This cover closes the base of a 19.6 × 8 mm servo housing and carries its circuit board; depths are measured down from the joint face and lengths from the outer face of the output end. The board is 17.1 × 6.8 × 0.8 mm with ends rounded to 3.4 mm radius, the output one cut short, lies from 1.9 to 19.0 mm, has parts up to 0.9 mm tall hanging under its motor half only, and must stay below a motor that reaches 2.5 mm down; insulating film 0.1 mm thick lies under it. The housing above has a tongue 0.5 mm high and 6.94 mm wide, four M1 screws with 1.8 mm heads come from below on a 17.8 × 6.2 mm pattern, a rubber lead seal with a neck 3.8 mm wide and 3.7 mm high needs 10 to 15% squeeze at the output end, and the whole may reach 6 mm down; 10,000 a year.

The cover has to be thin, stiff under four screw heads and accurate at the joint. Milled 6061-T6 allows walls and floor of 0.5 mm; between each screw hole and the room 0.31 mm is left, and 0.11 mm at the room's chamfered mouth.

The inside has two levels. A well under the motor half takes the hanging parts, with 1 mm left above its film. The other half is shallow, and there the board lies on film, level with a narrow rim at the sides and far end. The board's top ends 2.7 mm below the joint, clear of the motor by 0.2 mm. The outside follows the inside: the base is 1 mm shallower under the output end, with a 30 degree ramp between.

The room is 7 mm wide, so the tongue enters with 0.03 mm a side, helped by a 0.2 mm chamfer. The lead's notch is 3.2 mm deep, which squeezes the 3.7 mm neck by 14%. Reliefs 0.3 mm deep give the screw heads flat seats; at the nearest point, outside the heads, they leave 0.2 mm of metal to the pocket under the board.

CAD program (FreeCAD, mm):

```python
"""Bottom cover.

Z runs up from the deepest face of the base, with the joint face at 5.1. X runs toward the motor from the output axis,
which lies 4 mm in from the outer face of the output end."""

import math
import FreeCAD as App
import Part
from FreeCAD import Vector

LENGTH = 19.6
WIDTH = 8
CORNER = 0.5
AXIS_FROM_END = 4
LOW_SEAM = 5.1
WALL = 0.5
NEAR_END, FAR_END = -AXIS_FROM_END, LENGTH - AXIS_FROM_END
MIDDLE = (NEAR_END + FAR_END) / 2
ROOM_R = WIDTH / 2 - WALL
MOUTH = 0.2
SCREW_INSET = 0.9
SCREW_CLEAR = 1.15
RELIEF_D, RELIEF_DEEP = 2.3, 0.3
MOTOR_X = 12.05
BAY_CORNER = 1.6
STEP, RAMP_FOOT, RAMP_ANGLE, RAMP_BLEND = 1, 5.6, 30, 2
RAMP_HEAD = RAMP_FOOT - STEP / math.tan(math.radians(RAMP_ANGLE))
WELL_FROM, WELL_TO, BOARD_RIM = MIDDLE, 14.4, 0.3
NOTCH_WIDE, NOTCH_FLOOR = 3.8, 1.9
FILM_THICK = 0.1
BOARD_Z = STEP + WALL + FILM_THICK
SCREWS = [(x, side * (WIDTH / 2 - SCREW_INSET)) for x in (NEAR_END + SCREW_INSET, FAR_END - SCREW_INSET) for side in (-1, 1)]


def head_seat(x):
    """Height of the relief that a case screw's head bears on."""
    return RELIEF_DEEP + (STEP if x < RAMP_HEAD else 0)


def case_block():
    block = Part.makeBox(LENGTH, WIDTH, LOW_SEAM, Vector(NEAR_END, -WIDTH / 2, 0))
    uprights = [e for e in block.Edges if e.BoundBox.ZLength > LOW_SEAM / 2]
    return block.makeFillet(CORNER, uprights)


def room_outline(z, grow=0, start=None, end=None, corner=0):
    """The round-ended room inside the case, or its part between two x, with the cut corners rounded."""
    r = ROOM_R + grow
    near, far = NEAR_END + WALL + ROOM_R, FAR_END - WALL - ROOM_R

    def arc(x, y, radius, from_angle, to_angle):
        return Part.makeCircle(radius, Vector(x, y, z), Vector(0, 0, 1), from_angle, to_angle)

    def line(x1, y1, x2, y2):
        return Part.makeLine(Vector(x1, y1, z), Vector(x2, y2, z))

    if end is None:
        edges = [arc(far, 0, r, -90, 90)]
    else:
        # Each corner arc touches the round end from inside and the flat at end
        x = end - corner
        y = math.sqrt((r - corner) ** 2 - (x - far) ** 2)
        lean = math.degrees(math.atan2(y, x - far))
        edges = [
            arc(far, 0, r, -90, -lean),
            arc(x, -y, corner, -lean, 0),
            line(end, -y, end, y),
            arc(x, y, corner, 0, lean),
            arc(far, 0, r, lean, 90),
        ]
    if start is None:
        left = near
        near_edges = [arc(near, 0, r, 90, 270)]
    else:
        left = start + corner
        y = r - corner
        near_edges = [
            arc(left, y, corner, 90, 180),
            line(start, y, start, -y),
            arc(left, -y, corner, 180, 270),
        ]
    edges += [line(far, r, left, r)] + near_edges + [line(left, -r, far, -r)]
    return Part.Wire(edges)


def rim_lead_in(seam, inward):
    """What the chamfer at the mouth of a cover's room takes away; inward is 1 if the room lies above the seam, -1 if below."""
    return Part.makeLoft([room_outline(seam, MOUTH), room_outline(seam + inward * MOUTH)], True, True)


def step_outline():
    """What the step takes off the base, seen from the side."""
    ramp = math.radians(RAMP_ANGLE)
    reach = RAMP_BLEND * math.tan(ramp / 2)
    along, up = reach * math.cos(ramp), reach * math.sin(ramp)
    mid_x = RAMP_BLEND * math.sin(ramp / 2)
    mid_z = RAMP_BLEND * (1 - math.cos(ramp / 2))

    def point(x, z):
        return Vector(x, -WIDTH, z)

    foot_start = point(RAMP_FOOT + reach, 0)
    foot_mid = point(RAMP_FOOT + reach - mid_x, mid_z)
    foot_end = point(RAMP_FOOT - along, up)
    head_start = point(RAMP_HEAD + along, STEP - up)
    head_mid = point(RAMP_HEAD - reach + mid_x, STEP - mid_z)
    head_end = point(RAMP_HEAD - reach, STEP)
    return Part.Wire([
        Part.makeLine(point(NEAR_END, -WALL), point(MOTOR_X, -WALL)),
        Part.makeLine(point(MOTOR_X, -WALL), point(MOTOR_X, 0)),
        Part.makeLine(point(MOTOR_X, 0), foot_start),
        Part.Arc(foot_start, foot_mid, foot_end).toShape(),
        Part.makeLine(foot_end, head_start),
        Part.Arc(head_start, head_mid, head_end).toShape(),
        Part.makeLine(head_end, point(NEAR_END, STEP)),
        Part.makeLine(point(NEAR_END, STEP), point(NEAR_END, -WALL)),
    ])


def well_outline(z):
    return room_outline(z, -BOARD_RIM, WELL_FROM, WELL_TO, BAY_CORNER)


def floor_outline(z):
    return room_outline(z, -BOARD_RIM, end=WELL_TO, corner=BAY_CORNER)


cover = case_block()
# The base is shallower under the output end
cover = cover.cut(Part.Face(step_outline()).extrude(Vector(0, 2 * WIDTH, 0)))
# The board's room: its edge lies on a rim at the sides and the far end and its near half on the film, with its parts in the well
for outline in (room_outline(BOARD_Z), floor_outline(STEP + WALL), well_outline(WALL)):
    cover = cover.cut(Part.Face(outline).extrude(Vector(0, 0, LOW_SEAM)))
cover = cover.cut(rim_lead_in(LOW_SEAM, -1))
# The lead's notch
cover = cover.cut(Part.makeBox(AXIS_FROM_END, NOTCH_WIDE, LOW_SEAM, Vector(NEAR_END - AXIS_FROM_END / 2, -NOTCH_WIDE / 2, NOTCH_FLOOR)))
for x, y in SCREWS:
    cover = cover.cut(Part.makeCylinder(RELIEF_D / 2, STEP, Vector(x, y, head_seat(x) - STEP)))
    cover = cover.cut(Part.makeCylinder(SCREW_CLEAR / 2, LOW_SEAM + 2 * WALL, Vector(x, y, -WALL)))

result = cover.removeSplitter()
Part.show(result)
```
